The first reduction behind a 3,000 rpm servo motor needs its large gear. Use the gearbox's levels along the shaft.

The motor's pinion has 18 teeth of module 1, no profile shift, a face from 20 to 34, and stands 52 mm away. Your gear sits on an 18.03 mm shaft against a shoulder at 35. A 6 × 6 × 14 key, centred at 25.5, stands 2.5 mm out of the shaft. The bearing on the other side ends at 6.

Watch the room: a neighbouring pinion, 41.5 mm over its teeth, turns 67.5 mm from your shaft at the same level.

Peak torque on the gear is 45 Nm, reversing, in oil. Each robot takes three, so plan for 3,000 a year.

Centres of 52 mm and 18 teeth at module 1 leave 86 teeth for the wheel, 88 mm over the tips. The neighbouring pinion reaches to 46.75 mm from the shaft, so the 44 mm tip radius clears it by 2.75 mm.

The peak tooth force is 45 / 0.043 = 1.05 kN. The face is 12 mm, from 21 to 33, inside the pinion's by 1 mm at each end. The wheel is case-hardened because it reverses constantly at high speed.

It is a plain disc, turned, broached and hobbed. A 32 mm hub widens the seat to 18 mm, from 17 to 35, which holds the disc square and covers the whole key. The 18 mm bore presses onto the shaft. Thin discs warp in the quench, so this one is quenched in a press and its bore is then ground true to the pitch circle.

The part in CadQuery (millimetres):

```python
"""Input wheel."""

import math
import cadquery as cq

# Involute teeth of 20 degrees between two levels along Z
module, teeth = 1, 86
teeth_start, teeth_end = 21, 33
backlash = 0.02  # thinning of a tooth, times the module
pressure_angle = 20
tip = module * (teeth + 2)

# The round piece along Z
start, end = 17, 35
hub, bore = 32, 18
edge = 0.5

# A parallel key to DIN 6885 on the +X side of a shaft
shaft, key_width, key_height, sunk = 18, 6, 6, 3.5
keyway_depth = shaft / 2 - sunk + key_height + 0.2


def polar(radius, angle):
    return radius * math.cos(math.radians(angle)), radius * math.sin(math.radians(angle))


def tooth_gap():
    """The room between two involute teeth, centred on +X."""
    pressure = math.radians(pressure_angle)
    pitch_r = module * teeth / 2
    base_r, root_r, top_r = pitch_r * math.cos(pressure), pitch_r - 1.25 * module, pitch_r + 1.15 * module
    at_base = (math.pi / 2 + backlash) / teeth - math.tan(pressure) + pressure
    radii = [root_r + (top_r - root_r) * share for share in (0, 0.15, 0.4, 0.7, 1)]
    angles = [math.degrees(at_base + math.tan(math.acos(base_r / r)) - math.acos(base_r / r)) for r in radii]
    left, right = ([polar(r, side * a) for r, a in zip(radii, angles)] for side in (1, -1))
    return (
        cq.Workplane("XY", origin=(0, 0, teeth_start - 0.5))
        .moveTo(*left[-1])
        .spline(left[-2::-1], includeCurrent=True)
        .lineTo(*right[0])
        .spline(right[1:], includeCurrent=True)
        .threePointArc((top_r, 0), left[-1])
        .close()
        .extrude(teeth_end - teeth_start + 1)
    )


# Half the section, as (radius, z), with a chamfer on each edge that stands out
half_section = [
    (bore / 2 + edge, start),
    (hub / 2 - edge, start),
    (hub / 2, start + edge),
    (hub / 2, teeth_start),
    (tip / 2 - edge, teeth_start),
    (tip / 2, teeth_start + edge),
    (tip / 2, teeth_end - edge),
    (tip / 2 - edge, teeth_end),
    (hub / 2, teeth_end),
    (hub / 2, end - edge),
    (hub / 2 - edge, end),
    (bore / 2 + edge, end),
    (bore / 2, end - edge),
    (bore / 2, start + edge),
]
wheel = cq.Workplane("XZ").polyline(half_section).close().revolve(360, (0, 0, 0), (0, 1, 0))

gap = tooth_gap().val()
tooth_gaps = (
    cq.Workplane("XY")
    .polarArray(0, 180 / teeth, 360, teeth)
    .eachpoint(lambda loc: gap.moved(loc))
)

keyway = cq.Workplane("XY", origin=(0, 0, start)).box(
    keyway_depth, key_width, end - start, centered=(False, True, False)
)

result = wheel.cut(tooth_gaps).cut(keyway)
```
